Two of these lie side by side on a field robot's deck, 808 mm from middle to middle, and carry its flexible solar sheets. 20 a year. Datum: the panel's middle line, at the gap between its two sheets.

- Deck: curved lengthwise at 3,400 mm radius, highest 77 mm behind the datum, with openings up to 590 × 370 mm to be covered.
- Sheets: 800 wide, 659 long in front and 786 behind, 8 mm apart, 3.2 kg together, glued to the panel.
- Their eyelets are 10 mm from the sides and 40 from the ends. The rear sheet has eight more, 100 mm apart, 7 from its rear edge. M5 screws pass through them into the deck.
- Junction boxes, 28 mm across and reaching 12 below the panel, hang under the sheets 50 mm before and behind the datum, 100 to the left.
- One person lifts it off, sheets included: 10 kg at most.
- Sun, rain, wind.

The sheets are limp, and the deck under them has large openings, so the panel has to hold the curve by itself and still be light enough for one person. I use 1.5 mm 5052, laser-cut and rolled so that its underside has the deck's 3,400 mm radius. At 1,447 × 800 mm it weighs 4.7 kg, or 7.9 kg with the sheets.

It curves in one direction only, which plain rolls can make.

Sixteen holes follow the sheets' eyelets, so the same screws hold sheet and panel. They are 6.6 mm for M5 screws. That play takes up errors of position over nearly a metre and a half.

Two 32 mm holes let the junction boxes hang through with 2 mm all round, so the sheets lie flat and their leads come out below, out of the rain.

CAD program (CadQuery, mm):

```python
"""Roof panel. +x points to the rear and -y to the left. The datum lies at x = -32, y = 0; z counts from the ground, 1,032 below the deck's highest line."""

import math
import cadquery as cq

DECK_R = 3400
CROWN_X, CROWN_Z = 45, 1032
CELL_PITCH = 127
REAR_ROWS, FRONT_ROWS = 6, 5
LAMINATE_W = 800
LAMINATE_MARGIN = 12
SEAM_X, SEAM_GAP = -32, 8
ROOF_T, ROOF_X, EYELET_INSET = 1.5, (-692, 755), (40, 10)  # two panels carry the laminates and lift off for service
EDGE_SCREWS, EDGE_SCREW_PITCH, EDGE_SCREW_INSET = 8, 100, 7  # a row along each roof panel's rear edge; their tips show under the deck
LEAD_AT = (50, -100)  # a laminate's leads, from the seam and from its middle
JUNCTION = (28, 12)
CLEAR = {3: 3.4, 4: 4.5, 5: 5.5, 6: 6.6, 8: 9, 10: 11}  # ISO 273


def corners_of(length, width):
    return [(a * length / 2, b * width / 2) for a in (-1, 1) for b in (-1, 1)]


def drills(d, places):
    """Cutters for holes through the sheet, square to the deck at each place."""
    cutter = cq.Solid.makeCylinder(d / 2, 5, cq.Vector(0, 0, -2))
    return [cutter.moved(place) for place in places]


def deck_z(x):
    return CROWN_Z - DECK_R + math.sqrt(DECK_R**2 - (x - CROWN_X) ** 2)


def on_deck(x, y=0):
    """A place on the deck, with z square to it."""
    return cq.Location((x, y, deck_z(x)), (0, 1, 0), math.degrees(math.asin((x - CROWN_X) / DECK_R)))


def laminate_length(rows):
    return rows * CELL_PITCH + 2 * LAMINATE_MARGIN


def eyelets(rows):
    """The screw holes of a laminate, on the deck's top and from the laminate's middle."""
    half = laminate_length(rows) / 2
    holes = corners_of(2 * (half - EYELET_INSET[0]), LAMINATE_W - 2 * EYELET_INSET[1])
    if rows == REAR_ROWS:
        holes += [(half - EDGE_SCREW_INSET, (k - (EDGE_SCREWS - 1) / 2) * EDGE_SCREW_PITCH) for k in range(EDGE_SCREWS)]
    return [
        cq.Location((0, y, -DECK_R), (0, 1, 0), math.degrees(along / DECK_R)) * cq.Location((0, 0, DECK_R))
        for along, y in holes
    ]


LAMINATE_SEATS = {rows: on_deck(SEAM_X + way * (SEAM_GAP + laminate_length(rows)) / 2) for rows, way in ((REAR_ROWS, 1), (FRONT_ROWS, -1))}
JUNCTIONS = {rows: on_deck(SEAM_X + way * LEAD_AT[0], LEAD_AT[1]) for rows, way in ((REAR_ROWS, 1), (FRONT_ROWS, -1))}  # on a roof panel
ROOF_HOLES = [seat * eyelet for rows, seat in LAMINATE_SEATS.items() for eyelet in eyelets(rows)]


def make_roof_panel():
    front, rear = ROOF_X
    plan = (
        cq.Workplane("XY")
        .box(rear - front, LAMINATE_W, 200)
        .edges("|Z")
        .fillet(8)
        .translate(((front + rear) / 2, 0, CROWN_Z + 10 - 100))
    )
    drum = cq.Workplane("XZ", origin=(CROWN_X, 0, CROWN_Z - DECK_R)).cylinder(2 * LAMINATE_W, DECK_R + ROOF_T)
    # the sheet's edges stand square to its rolled top face
    top = plan.intersect(drum).faces(">Z").val()
    panel = cq.Workplane(obj=top.thicken(-ROOF_T))
    holes = drills(CLEAR[6], ROOF_HOLES) + drills(JUNCTION[0] + 4, JUNCTIONS.values())
    return panel.cut(cq.Workplane(obj=cq.Compound.makeCompound(holes)))


result = make_roof_panel()
```
